- Fixed outer raceway of the four-point ball bearing that carries a hand-turned indexing table.
- Datum: the floor of its seat in the aluminium housing. The seat is 172.5 H7, 18.5 mm deep; the room under it is Ø152.
- 56 balls of 6 mm run on a 154 mm circle, 11 mm above the datum, with contacts at 35° up and down. The inner races are Ø152 and a cage of Ø155 runs between.
- A rubber wiper needs a groove 1.75 mm wide and 3 mm deep between this part's top and the seat's wall.
- A turning flange passes 19 mm above the datum.
- Screws reach it only from below, on a 164.5 mm circle, ±18° from each corner.
- Static loads: 4 kN down, 6 kN sideways, 300 Nm tilting; blows of 10 kN for milliseconds. Up to 40 °C.
- It is greased, and must come out of a warmed housing. 200 a year.

Balls under these loads need a hard track, so I turn the ring from 100Cr6, induction-harden the raceway and grind it. The track is two arcs of 3.12 mm radius, 0.52 of the ball, with centres shifted so that the ball touches at 35° above and below. Where the arcs meet, a groove 1 mm wide holds grease.

The outside is Ø172.55, a 0.05 mm press in the seat. Warming the housing by 50 °C opens it by about 0.2 mm, so the ring drops in and can come out again. Eight M4 threads from below hold it when heat eases the press. Their tap drill stops 6.7 mm up, which leaves 2.6 mm of steel to the raceway.

A rebate to Ø169 over the top 3 mm forms the wiper's groove with the housing. The ring is 18.5 mm high, flush with the seat's mouth and 0.5 mm under the flange. The 156 mm bore clears the cage by 0.5 mm.

CAD program (OpenSCAD, mm):

```openscad
// Outer ring.

$fn = 96;
RING_FN = 360;  // for the large turned faces
eps = 0.01;

M4 = [4, 0.7];
EDGE = 0.5;
SMALL_EDGE = 0.25;
DRILL_POINT = 140;
RING_PRESS = 0.05;  // H7/p6 on the outer ring, which goes into the warmed housing
GAP = 0.5;  // labyrinth between fixed and turning parts
HEIGHT = 62;
PLATE_H = 20;
SHOULDER_H = 3;
PLATE_Z = HEIGHT - PLATE_H;
OUTER_RING_D = 172.5;
OUTER_RING_Z = 39;
BALL_D = 6;
BALL_CIRCLE_D = 154;
BALL_Z = 50;
GROOVE_R = 0.52 * BALL_D;
CONTACT_ANGLE = 35;
LAND_GAP = 2;
GREASE_GROOVE_W = 1;
GREASE_GROOVE_DEPTH = 0.4;
RING_SCREW_CIRCLE_D = 164.5;
RING_SCREW_SPREAD = 18;
RING_TAP_DEPTH = 5.6;
RING_DRILL_DEPTH = 6.7;
RACE_Z = PLATE_Z + SHOULDER_H;
OUTER_BORE_D = BALL_CIRCLE_D + LAND_GAP;
ADJUSTER_NOSE_H = 3;
ADJUSTER_Z = 2 * BALL_Z - RACE_Z;
OUTER_RING_TOP_Z = ADJUSTER_Z + ADJUSTER_NOSE_H - GAP;
WIPER_Z = 54.5;
WIPER_SEAT_D = 169;

// From a ball's centre to that of a raceway's arc
ARC_SHIFT_R = (GROOVE_R - BALL_D / 2) * cos(CONTACT_ANGLE);
ARC_SHIFT_Z = (GROOVE_R - BALL_D / 2) * sin(CONTACT_ANGLE);

height = OUTER_RING_TOP_Z - OUTER_RING_Z;
ball_z = BALL_Z - OUTER_RING_Z;
step_z = WIPER_Z - OUTER_RING_Z;


// The tap drill
function core_d(thread) = thread[0] - thread[1];


// A chamfered thread with its tap drill, upward from z = 0
module tapped_hole(thread, depth, drill_depth, edge = SMALL_EDGE) {
    r = thread[0] / 2;
    core_r = core_d(thread) / 2;
    rotate_extrude()
        polygon([
            [0, -eps],
            [r + edge + eps, -eps],
            [r, edge],
            [r, depth],
            [core_r, depth],
            [core_r, drill_depth],
            [0, drill_depth + core_r / tan(DRILL_POINT / 2)]
        ]);
}


// Its rebate and the housing's bore make the groove for the wiper's foot
module ring_section() {
    outer_r = (OUTER_RING_D + RING_PRESS) / 2;
    seat_r = WIPER_SEAT_D / 2;
    bore_r = OUTER_BORE_D / 2;
    polygon([
        [bore_r + EDGE, 0],
        [outer_r - EDGE, 0],
        [outer_r, EDGE],
        [outer_r, step_z],
        // Fillet at the foot of the wiper's seat
        for (a = [270:-7.5:180])
            [seat_r + EDGE + EDGE * cos(a), step_z + EDGE + EDGE * sin(a)],
        [seat_r, height - EDGE],
        [seat_r - EDGE, height],
        [bore_r + EDGE, height],
        [bore_r, height - EDGE],
        [bore_r, EDGE]
    ]);
}


// Raceway of two arcs, with a grease groove where they meet
module raceway_section() {
    translate([BALL_CIRCLE_D / 2, ball_z]) {
        intersection() {
            translate([-ARC_SHIFT_R, -ARC_SHIFT_Z])
                circle(GROOVE_R, $fn = 96);
            translate([-ARC_SHIFT_R, ARC_SHIFT_Z])
                circle(GROOVE_R, $fn = 96);
        }
        square([BALL_D + 2 * GREASE_GROOVE_DEPTH, GREASE_GROOVE_W], center = true);
    }
}


difference() {
    rotate_extrude($fn = RING_FN)
        difference() {
            ring_section();
            raceway_section();
        }

    for (corner = [45, 135, 225, 315], way = [-1, 1])
        rotate(corner + way * RING_SCREW_SPREAD)
            translate([RING_SCREW_CIRCLE_D / 2, 0, 0])
                tapped_hole(M4, RING_TAP_DEPTH, RING_DRILL_DEPTH);
}
```
